Behind a servo motor's stator sits the piece that carries the rear bearing and the encoder. Measure from its joint with the motor housing, rearward positive, on the shaft's axis. In (x, y), x runs to the right as seen from behind, and y up.

- Housing: bore 62.5 H7, 68 mm square outside with each corner notched from about 23 mm out for the mounting bolts, M3 threads at (19.3, 29) mm and its quarter turns.
- Bearing 12 x 28 x 8 mm, from -4 to +4 mm. It must slide lengthways. A wave spring, 27.6 x 20 mm, pushes it forward and works at 1.4 mm height.
- Encoder cover: joint at 8 mm, bore 61 H8, M3 screws at (29, 19.3) mm and its quarter turns.
- Encoder's spring plate: two feet at 12 mm, 23 mm to each side, M3 screws that reach 4.7 mm in.
- Encoder lead: 23 mm above the axis; its 13.4 x 3 mm plug must pass.

The bearing carries up to 160 N. Both joints must keep hose water out at about 95 °C. We make 6,000 motors a year, with one each.

A bearing seat and two spigots have to line up on a thin plate with many small features. Die-cast A380 gives the features. The housing's spigot and the bearing's seat are then turned in one chucking.

The seat is 28.02 mm, so the bearing's outer ring can slide under the spring. Its floor lies at 5.4 mm, which sets the spring to 1.4 mm, and a 22 mm hole leaves a ledge for it.

A 6 mm spigot stands on each side, with a groove for a 1.5 mm O-ring. Six ribs, 4 mm wide at the mouth, tie the bearing's hub to the spigot, over a 3 mm web. There is no rib at the top, where a 15 x 5.4 mm slot lets the encoder's plug through.

Two bosses rise to 12 mm for the spring plate's feet. The cover's screw holes are tapped right through the 8 mm plate, since 7 mm of screw goes in.

The model, in CadQuery:

```python
"""Rear shield. z runs rearward from the joint with the housing, and y up. Lengths named _Y count from the motor's mounting face."""

import math
import cadquery as cq

BODY_W = 68
RELIEF_AT, RELIEF_R = 23.1, 4.5  # corner reliefs for the mounting bolts
FLAT_HALF, FACET_DROP = 20, 2.4
SHIELD_Y = 141
END_COVER_Y = 149
DRAFT, CORE_DRAFT = 1, 2.5
CHAMFER = 0.5
CLEAR = {3: 3.4, 4: 4.4}
PITCH = {3: 0.5, 4: 0.7}
ARM_TAP = (6.2, 7)
SPIGOT_D, SHIELD_SPIGOT_D, SPIGOT_L, SPIGOT_PLAY, SPIGOT_BORE = 61, 62.5, 6, 0.06, 55.5
GROOVE_W = 2.1
GROOVE_H = 1.15
GROOVE_AT = 3
SHIELD_SCREW_AT, END_SCREW_AT, SHIELD_CBORE_D, SHIELD_CBORE_H = (19.3, 29), (29, 19.3), 6, 3.5
REAR_BEARING = (12, 28, 8)
REAR_BEARING_Y = 137
REAR_FLOAT = 0.01  # all round the rear bearing, which slides in its seat
WAVE_H = 1.4
REAR_HUB_D, REAR_LIP_D, SHIELD_WEB, SHIELD_RIB, SHIELD_RIBS = 35, 22, 3, 4, (0, 45, 135)  # each rib runs right across
ENCODER_Y = 153.3
ARM_T = 0.3
ARM_SCREW_X = 23
ENCODER_LEAD_R = 23
SHIELD_SLOT = (15, 5.4)
tan = lambda degrees: math.tan(math.radians(degrees))


def four(point):
    x, y = point
    return [(x, y), (-y, x), (-x, -y), (y, -x)]


def symmetric(half):
    """A closed outline from its right half, given from bottom to top."""
    return [*half, *((-x, y) for x, y in reversed(half))]


def rounded(size, radius):
    return cq.Sketch().rect(*size).vertices().fillet(radius)


def spun(points):
    """A solid of revolution about z through corners (r, z)."""
    return cq.Workplane("XZ").polyline(points).close().revolve(360, (0, 0), (0, 1))


def tapped(d, depths, point=140):
    """A blind tapped hole from z = 0 down: the thread at its major diameter, then the tap drill and its point."""
    core, (thread, drilled) = (d - PITCH[d]) / 2, depths
    return spun([(0, 0), (0, -drilled - core * tan(90 - point / 2)), (core, -drilled), (core, -thread), (d / 2, -thread), (d / 2, 0)])


def spigot(d, z0, way):
    """Outer corners (r, z) of a spigot that stands on the face z0, with its O-ring groove and lead-in."""
    r, near, far = (d - SPIGOT_PLAY) / 2, GROOVE_AT - GROOVE_W / 2, GROOVE_AT + GROOVE_W / 2
    floor = d / 2 - GROOVE_H
    return [(a, z0 + way * b) for a, b in [(r, 0), (r, near), (floor, near), (floor, far), (r, far), (r, SPIGOT_L - CHAMFER), (r - CHAMFER, SPIGOT_L)]]


def body_section(w=BODY_W, relief=RELIEF_AT, flat=FLAT_HALF, drop=FACET_DROP):
    """Section of the motor: a square with a relief and two facets at each corner."""
    corner = [(w / 2, flat), (w / 2 - drop, relief), (relief, relief), (relief, w / 2 - drop), (flat, w / 2)]
    points = symmetric([(x, -y) for x, y in reversed(corner)] + corner)
    wire = cq.Wire.makePolygon([cq.Vector(x, y, 0) for x, y in points], close=True)

    def in_relief(v):
        return abs(abs(v.X) - relief) < 1e-4 and abs(abs(v.Y) - relief) < 1e-4

    wire = wire.fillet2D(1, [v for v in wire.Vertices() if not in_relief(v)])
    return wire.fillet2D(RELIEF_R, [v for v in wire.Vertices() if in_relief(v)])


def hub_pockets(hub_d, rib_angles, rib_w):
    """Outlines of the cored pockets between a bearing's hub, the spigot and the ribs."""
    flat = cq.Sketch().circle(SPIGOT_BORE / 2).circle(hub_d / 2, mode="s")
    for angle in rib_angles:
        flat = flat.rect(2 * SPIGOT_BORE, rib_w, angle, mode="s")
    return flat.vertices().fillet(1.5)


def shield_casting():
    """Plate and bosses of the rear shield, without spigots, pockets and bores."""
    plate = cq.Workplane("XY").add(body_section()).toPending().extrude(thick, taper=DRAFT)
    bosses = (
        cq.Workplane("XY", origin=(0, 0, thick))
        .pushPoints([(-ARM_SCREW_X - 1, 0), (ARM_SCREW_X + 1, 0)])
        .placeSketch(rounded((9.6, 7.6), 3))
        .extrude(arm_face - thick, taper=3)
    )
    return plate.union(bosses)


thick, bore = END_COVER_Y - SHIELD_Y, REAR_BEARING[1] / 2
floor = REAR_BEARING_Y + REAR_BEARING[2] + WAVE_H - SHIELD_Y
arm_face = ENCODER_Y - ARM_T - SHIELD_Y

# Pockets between the ribs, and the slot for the encoder's lead
pockets = (
    cq.Workplane("XY", origin=(0, 0, -SPIGOT_L))
    .placeSketch(hub_pockets(REAR_HUB_D, SHIELD_RIBS, SHIELD_RIB))
    .extrude(thick - SHIELD_WEB + SPIGOT_L, taper=CORE_DRAFT)
    .faces(">Z")
    .edges()
    .fillet(0.6)
)
slot = (
    cq.Workplane("XY", origin=(0, ENCODER_LEAD_R, thick))
    .placeSketch(rounded(SHIELD_SLOT, 2.5))
    .extrude(-SHIELD_WEB - 0.5, taper=CORE_DRAFT)
)

shield = (
    shield_casting()
    .union(spun([(0, 0), *spigot(SHIELD_SPIGOT_D, 0, -1), (0, -SPIGOT_L)]))
    .union(spun([(SPIGOT_BORE / 2, thick), *spigot(SPIGOT_D, thick, 1), (SPIGOT_BORE / 2 + 0.3, thick + SPIGOT_L)]))
    .cut(pockets)
    .cut(slot)
    .cut(spun([(0, -SPIGOT_L), (bore + REAR_FLOAT + CHAMFER, -SPIGOT_L), (bore + REAR_FLOAT, CHAMFER - SPIGOT_L), (bore + REAR_FLOAT, floor),
               (REAR_LIP_D / 2, floor), (REAR_LIP_D / 2, thick), (0, thick)]))
)
shield = (
    shield.copyWorkplane(cq.Workplane("XY", origin=(0, 0, thick)))
    .pushPoints(four(SHIELD_SCREW_AT))
    .cboreHole(CLEAR[3], SHIELD_CBORE_D, SHIELD_CBORE_H, thick)
)
shield = (
    shield.copyWorkplane(cq.Workplane("XY", origin=(0, 0, thick)))
    .pushPoints(four(END_SCREW_AT))  # tapped through
    .hole(3, thick)
)
for x in (-ARM_SCREW_X, ARM_SCREW_X):
    shield = shield.cut(tapped(3, ARM_TAP).translate((x, 0, arm_face)))

result = shield
```
